When the user of our pipette has delivered the set volume, the plunger should meet a clear step in force. It should then give way for 3 mm to clear the last drop, and end on something solid. This part is the moving seat that makes that happen.

It slides in a stainless sleeve. Depths are from the lower face of the plug that closes the sleeve:

- Sleeve: bore 9.5 mm, narrowing to 8.7 mm at a step 5 mm down. That step is the solid end.
- Plug: bore 7.9 mm. The seat rests against it from below.
- Spring under the seat: 8.4 mm outside, 0.7 mm wire. It pushes up with 10.6 N at rest and 13.3 N after 3 mm.
- Plunger's collar: a 7.5 mm flange that comes down through the plug, on a 5.5 mm stem that must pass through the seat.

The thumb may press with 40 N. No grease can be renewed here, and the instrument is steamed at 121 °C. Make it for 4,000 a year.

Four parts touch this ring, each on its own band, and the bands set its section.

- **Outside 9.35 mm:** slides in the 9.5 mm bore with 0.075 mm a side, and overlaps the 8.7 mm step by 0.325 mm all round.
- **Hole 6.7 mm:** lets the 5.5 mm stem through and catches the 7.5 mm flange by 0.4 mm a side. It also leaves the spring's end coil, 7.0 mm inside, fully supported.
- **Thickness 2 mm:** 5 mm from plug to step, less 3 mm of travel.

At 40 N the step presses on the ring with 40 / 9.2 = 4.3 MPa and the flange with 40 / 8.9 = 4.5 MPa. PEEK carries that easily. It also slides dry on stainless, bears the steam and lands more quietly than steel on steel.

A plain ring with exact faces is quickest to turn from bar. Both faces are stops, and any error in thickness changes the travel, so the face left by parting off is faced too.

The model, in build123d:

```python
"""Blow-out seat."""

from build123d import *

SLEEVE_BORES = (6.8, 8.7, 9.5)
SEAT_D, SEAT_BORE, SEAT_T = SLEEVE_BORES[2] - 0.15, 6.7, 2


def turned(*outline, mode=Mode.ADD, at=Pos()):
    """Revolves an outline of (x, radius) about the X axis."""
    with BuildSketch() as section:
        Polygon(*outline, align=None)
    return add_solid(at * revolve(section.sketch, Axis.X, mode=Mode.PRIVATE), mode)


def bush(outside, bore, length):
    turned((0, bore / 2), (0, outside / 2), (length, outside / 2), (length, bore / 2))


def add_solid(solid, mode):
    return solid if mode == Mode.PRIVATE else add(solid, mode=mode)


with BuildPart() as seat:
    bush(SEAT_D, SEAT_BORE, SEAT_T)

result = seat.part
```
